Eyes and nose of a plush toy have posts that pass through the cloth. This part secures them from inside, for good.

Measured inward from its seat on the cloth:
- The post is 5.5 mm thick, with a 4.4 mm neck that ends at a square shoulder 6.52 mm in. A second barb follows 1.6 mm further on.
- The post's end lies 9.72 mm in.
- The cloth is a 1 mm knit with a 5 mm hole. It should be nipped by about 0.25 mm and must not pull through.

It is pushed on by hand press, without glue, and must not come off at a 90 N pull on the post. Stuffing surrounds it, with 18 mm of width free at the nose and more at the eyes. Two eyes and one nose per toy make 300,000 a year.

The part must open once over the barbs and then lock harder the more it is pulled. Nylon (PA6) bends that far without cracking, and injection moulding makes the shape in one shot.

A closed ring, 17 mm across and 1.6 mm thick, bears on the cloth. Its 177 mm² spread 90 N to 0.5 MPa. From it rises a cone of four fingers, parted by 1 mm slits. The slits stop at the ring, so the ring stays whole.

The cone narrows from 8 mm to 4.46 mm at 6.5 mm, just short of the shoulder. Each finger bends out by 0.5 mm to pass a barb, then springs in behind it. As the fingers lean inward, a pull drives their tips against the neck. The slits widen to 1.17 mm at the tips, which rest on the barb with about 5.7 mm² together: 16 MPa at 90 N.

The cone is open at both ends, so core and cavity meet through the slits and no slides are needed.

CAD program (CadQuery, mm):

```python
"""Lock washer. A safety washer: a closed ring bears on the cloth, and the fingers of its cone lean against the barb, so that a pull drives them into the neck.
They bend 3% on their way on; at 90 N they bear 16 MPa and the ring 31."""

import math

import cadquery as cq

DRAFT = 1
POST_NECK = 4.4
WASHER_D, WASHER_T, WASHER_HIGH, WASHER_MOUTH = 17, 1.6, 6.5, 8
FINGERS, FINGER_T, WASHER_SLIT = 4, 1, 1

tip, foot = POST_NECK / 2 + FINGER_T, WASHER_MOUTH / 2 + FINGER_T - 0.4
washer = (
    cq.Workplane("XZ")
    .polyline([
        (WASHER_MOUTH / 2, 0),
        (WASHER_D / 2, 0),
        (WASHER_D / 2, -WASHER_T),
        (foot, -WASHER_T),
        (tip, -WASHER_HIGH),
        (POST_NECK / 2 + 0.03, -WASHER_HIGH),
    ])
    .close()
    .revolve(360, (0, 0, 0), (0, 1, 0))
)

# the slits between the fingers widen towards the tips
slit_top = WASHER_SLIT / 2
slit_tip = slit_top + (WASHER_HIGH - WASHER_T) * math.tan(math.radians(DRAFT))
slit = (
    cq.Workplane("YZ")
    .polyline([
        (-slit_top, -WASHER_T),
        (slit_top, -WASHER_T),
        (slit_tip, -WASHER_HIGH),
        (-slit_tip, -WASHER_HIGH),
    ])
    .close()
    .extrude(foot + 0.5)
)
for i in range(FINGERS):
    washer = washer.cut(slit.rotate((0, 0, 0), (0, 0, 1), i * 360 / FINGERS))

result = washer
```
